In the lift drive of a rack carrier, this part takes the turning from a central gearbox to a bevel box at the side. The two units' shaft ends face each other on one axis, 129 mm apart. A jaw coupling with split clamping hubs sits on each, so that the shaft goes in and comes out sideways while both units stay bolted down; its free hub is 20 mm deep, with a 14 mm bore and a keyway for a 5 × 5 × 14 key, and 16 mm must stay open between the shaft ends inside each coupling. It turns at 1,440 rpm with about 1 N m, and sees 10 N m if one side of the lift jams. The yearly need is 300, for dry indoor use.

Two gaps of 16 mm out of 129 leave a length of 97 mm. I turn it from C45 and mill the keyways.

Each end is 14 mm in diameter for 20 mm, the depth of the hub. The body between them is 16 mm, so a 1 mm shoulder keeps a loose coupling from creeping along the shaft. Each end is laid into its open hub from the side, so its 0.8 mm chamfer only takes off the sharp edge.

The keyways are 3 mm deep and lie in line, so both are cut in one clamping. Under them 11 mm of core is left. At 10 N m that core alone sees 16 × 10,000 / (π × 11³) = 38 MPa, which is low for C45, so there is no need for a harder steel or a thicker body.

CAD program (build123d, mm):

```python
"""Cross shaft."""

from build123d import *

JACK_XY = 315
WORM_X = 37.5
SHAFT_X = JACK_XY - WORM_X
SHAFT_D, SHAFT_END, SHAFT_END_L, KEY, KEY_L, KEY_DEPTH = 16, 14, 20, 5, 14, 3  # DIN 6885 A keys
COUPLING_GAP = 16
BOX_SNOUT = 63.5
GEARBOX_SHOULDER = 45
CROSS_L = SHAFT_X - BOX_SNOUT - GEARBOX_SHOULDER - 2 * (SHAFT_END_L + COUPLING_GAP)


def turn(outside, inside=None):
    """Revolves (diameter, z) points about z; both lists rise in z."""
    inside = inside or [(0, outside[0][1]), (0, outside[-1][1])]
    with BuildSketch(Plane.XZ) as half:
        Polygon(*[(d / 2, z) for d, z in outside + inside[::-1]], align=None)
    revolve(Plane.XZ * half.sketch_local, Axis.Z)


def keyways(heights):
    """DIN 6885 keyways in a 14 mm shaft end, facing +x."""
    with BuildSketch(Plane.YZ.offset(SHAFT_END / 2 - KEY_DEPTH)) as slots:
        with Locations(*[(0, z) for z in heights]):
            SlotOverall(KEY_L, KEY, rotation=90)
    extrude(Plane.YZ.offset(SHAFT_END / 2 - KEY_DEPTH) * slots.sketch_local, amount=KEY, dir=(1, 0, 0), mode=Mode.SUBTRACT)


def shaft_profile(length):
    end = [(SHAFT_END - 1.6, 0), (SHAFT_END, 0.8), (SHAFT_END, SHAFT_END_L), (SHAFT_D, SHAFT_END_L)]
    return end + [(d, length - z) for d, z in end[::-1]]


def shaft_keys(length):
    return [SHAFT_END_L / 2, length - SHAFT_END_L / 2]


length = CROSS_L

with BuildPart() as shaft:
    turn(shaft_profile(length))
    keyways(shaft_keys(length))

result = shaft.part
```
